Top of a suction gripper, bolted under a robot's tool flange. 500 a year. Datum: flange axis on the upper face; mm.
- Flange: six M10 on Ø160 from 30°, Ø10 dowel at (80, 0), centring ring Ø100 standing 5 below the flange.
- Side plates at y ±160: five M6 each, x −100 to 100 in steps of 50; Ø8 dowels at x ±75. End plates at x ±115: three M6 each, y 0 and ±110. All 7.5 below the upper face.
- A cable swivel's Ø8 pin comes down at (0, 22) and must turn with this piece; its leads pass beside it.
- An oil plug at (41, 71) must be reachable.
- Zeroing block, Ø8 shank, at radius 155, −125°.
- Gripper and bag weigh 84 kg; in an emergency stop each side dowel takes 5.4 kN.

The neighbours fix the outline at 230 × 320 mm, so the thickness is the real choice. At 15 mm the screws in the edges sit in mid-plate, with 3.5 mm of metal above and below an 8 mm dowel. The dowel stands 14 mm deep: 5400 / (8 × 14) = 48 N/mm², which 6061-T6 bears easily. Steel would weigh almost three times as much at the end of the arm.

I mill it from plate and anodise it. A seat 5.1 mm deep takes the centring ring with a little room below, so the plate lies flat on the flange.

The window in the middle is 86 mm wide. A tongue reaches into it with a slot 8.4 mm wide, which takes the swivel's pin along and leaves both sides open for leads. The side dowels' holes are reamed together with the side plates, so all four carry.

The model, in CadQuery:

```python
"""Adapter plate. Its underside lies on z = 0, so the brief's datum is at z = 15."""

import math
import cadquery as cq

PITCH = {3: 0.5, 4: 0.7, 5: 0.8, 6: 1, 8: 1.25, 10: 1.5, 12: 1.75, 16: 2, 24: 3}
CLEARANCE = {3: 3.4, 4: 4.5, 5: 5.5, 6: 6.6, 8: 9, 10: 11, 12: 13.5, 16: 17.5, 24: 25}
DRAIN = ((82, 60), 12)  # in the carrier's face: radius and angle, the hole that it is reached through
A6_GAUGE = (155, -125)
NOTCH_SHANK = (8, 9)
SWIVEL_PIN = (8, 22)
TOOL_CIRCLE = 160
TOOL_PILOT = 100
TOOL_DOWEL = 10
FRAME_LENGTH = 250
FRAME_WIDTH = 340
PLATE = 10
TOP_PLATE = 15
APRON = 10
SIDE_DOWEL = (8, 24)  # two a side carry the frame: a swing at 1 g with the slide out shears each with 1.9 kN, and an emergency stop with 5.4, at 110 MPa
RING_SEAT = 5.1
CABLE_WINDOW = 43


def polar(radius, angle):
    return radius * math.cos(math.radians(angle)), radius * math.sin(math.radians(angle))


def drilled(plane, at, d, depth, drill, drill_depth):
    """Cutters for like blind holes from a plane that looks out of the work. depth is that of the thread or of the full diameter."""
    steps = dict.fromkeys([(d / 2, 0.5), (d / 2, -depth), (drill / 2, -depth), (drill / 2, -drill_depth)])
    cutter = (
        cq.Workplane("XZ")
        .polyline([(0, 0.5), *steps, (0, -drill_depth - 0.3 * drill)])
        .close()
        .revolve(360, (0, 0, 0), (0, 1, 0))
        .val()
    )
    return cq.Workplane(plane).pushPoints(at).eachpoint(lambda loc: cutter.moved(loc), True)


def tapped(plane, at, d, depth):
    return drilled(plane, at, d, depth, d - PITCH[d], depth + 3 * PITCH[d])


def reamed(plane, at, d, depth):
    return drilled(plane, at, d, depth, d - 0.25, depth)


INNER_WIDTH, INNER_LENGTH = FRAME_WIDTH - 2 * PLATE, FRAME_LENGTH - 2 * APRON
SIDE_SCREWS = range(-100, 101, 50)
SIDE_DOWELS = (-75, 75)
APRON_SCREWS = (-110, 0, 110)

# the cable window, with the fork for the swivel pin
slot = SWIVEL_PIN[0] / 2 + 0.2
fork_start, fork_end = SWIVEL_PIN[1] - 7, SWIVEL_PIN[1] + 7
window = (
    cq.Workplane("XY")
    .moveTo(0, -CABLE_WINDOW)
    .lineTo(CABLE_WINDOW - 38, -CABLE_WINDOW)
    .tangentArcPoint((38, 38))
    .lineTo(CABLE_WINDOW, CABLE_WINDOW - 26)
    .tangentArcPoint((-26, 26))
    .lineTo(12 + 3, CABLE_WINDOW)
    .tangentArcPoint((-3, -3))
    .lineTo(12, fork_start + 2)
    .tangentArcPoint((-2, -2))
    .lineTo(slot + 2, fork_start)
    .tangentArcPoint((-2, 2))
    .lineTo(slot, fork_end - 3)
    .tangentArcPoint((-3, 3))
    .lineTo(0, fork_end)
    .mirrorY()
    .extrude(TOP_PLATE)
)

# the tool's pilot seat, with its lead-in
r, lead_in = TOOL_PILOT / 2, 0.5
seat = (
    cq.Workplane("XZ", origin=(0, 0, TOP_PLATE))
    .polyline([(0, 0.5), (r + lead_in, 0.5), (r + lead_in, 0), (r, -lead_in), (r, -RING_SEAT), (0, -RING_SEAT)])
    .close()
    .revolve(360, (0, 0, 0), (0, 1, 0))
)

# flange screws, dowel and drain go through
piece = (
    cq.Workplane("XY")
    .box(INNER_LENGTH, INNER_WIDTH, TOP_PLATE, centered=(True, True, False))
    .faces(">Z")
    .workplane(origin=(0, 0, TOP_PLATE))
    .polarArray(TOOL_CIRCLE / 2, 30, 360, 6)
    .hole(CLEARANCE[10])
    .pushPoints([(TOOL_CIRCLE / 2, 0)])
    .hole(TOOL_DOWEL)
    .pushPoints([polar(*DRAIN[0])])
    .hole(DRAIN[1])
    .cut(window)
    .cut(seat)
)

top = cq.Plane((0, 0, TOP_PLATE), (1, 0, 0), (0, 0, 1))
piece = piece.cut(reamed(top, [polar(*A6_GAUGE)], NOTCH_SHANK[0], NOTCH_SHANK[1] + 1))

# screws and dowels in the edges, alike on opposite sides
side = cq.Plane((0, INNER_WIDTH / 2, TOP_PLATE / 2), (1, 0, 0), (0, 1, 0))
apron = cq.Plane((INNER_LENGTH / 2, 0, TOP_PLATE / 2), (0, 1, 0), (1, 0, 0))
for holes in (
    tapped(side, [(x, 0) for x in SIDE_SCREWS], 6, 18),
    reamed(side, [(x, 0) for x in SIDE_DOWELS], SIDE_DOWEL[0], SIDE_DOWEL[1] - PLATE + 2),
    tapped(apron, [(y, 0) for y in APRON_SCREWS], 6, 13),
):
    piece = piece.cut(holes).cut(holes.rotate((0, 0, 0), (0, 0, 1), 180))

result = piece
```
